- Passes the heat of a refrigerant condenser, 640 W, into room air of up to 30 °C.
- Air is drawn from front to rear by a fan of 146 mm bore behind the pack. A washable foam filter lies ahead of it.
- Sixteen copper tubes run across the pack from side to side. They are slid in loose, then expanded to 10.0 mm.
- Tube positions from the pack's middle: two upright rows, 13 mm to the front and to the rear. Each has eight tubes at 30 mm pitch, and one row is set 15 mm higher than the other.
- Room: 169 mm between the side sheets that hold the tubes, 256 mm in height, and 80 mm in depth, of which 25 mm ahead of the fan plate stays open.
- Number needed: 2,000 a year.

Air takes up heat poorly, so 640 W needs far more surface than the bare tubes have. The pack has 57 plates of 52 × 250 mm. Less the tube holes, that is 57 × 2 × 0.01176 = 1.34 m², or about 480 W from each square metre.

The plates are 0.15 mm aluminium, stamped on a fin press. Around each tube hole the press draws a collar that bears on the next plate. The collars set the 3 mm pitch without spacers, and they lie along the tube to carry heat into the plate. Their bore is 9.92 mm, so a tube expanded to 10.0 mm grips them firmly.

The stack is 168.15 mm wide and drops between the side sheets with 0.85 mm to spare. For this the last plate is punched with plain holes, as drawn. Collars on it would stand out by 2.85 mm and bring the stack to 171 mm, which is 2 mm too wide. The tube rows are staggered, so air that passes between two front tubes meets a rear one. The 52 mm depth leaves more than 25 mm open for the air to gather towards the round fan.

CAD program (CadQuery, mm):

```python
"""Fin pack, with x to the front, y up, and z along the tubes from the first plate's outer face."""

from math import cos, radians
import cadquery as cq

FIN_T, FIN_PITCH, FINS, FIN_SIZE = 0.15, 3, 57, (52, 250)
TUBE_PITCH = 30
TUBES = 16
CONDENSER_AT = (455, 153.5)
ROW_PITCH = TUBE_PITCH * cos(radians(30))
TUBE_AT = [(CONDENSER_AT[0] + (i % 2 - 0.5) * ROW_PITCH, CONDENSER_AT[1] + ((TUBES - 1) / 2 - i) * TUBE_PITCH / 2) for i in range(TUBES)]
WIDE_TUBE = 10


def rounds(points, d, depth):
    """Round bosses or holes from a plane."""
    return cq.Workplane("XY").pushPoints(points).circle(d / 2).extrude(depth)


FIN_HOLES = [(y - CONDENSER_AT[0], z - CONDENSER_AT[1]) for y, z in TUBE_AT]
FIN_STACK, FIN_BORE = (FINS - 1) * FIN_PITCH + FIN_T, WIDE_TUBE - 0.08  # the tubes are expanded into the collars

pack = (
    cq.Workplane("XY")
    .pushPoints([(0, 0, i * FIN_PITCH) for i in range(FINS)])
    .box(*FIN_SIZE, FIN_T, centered=(True, True, False))
    .union(rounds(FIN_HOLES, FIN_BORE + 2 * FIN_T, FIN_STACK))
    .cut(rounds(FIN_HOLES, FIN_BORE, FIN_STACK))
)

result = pack
```
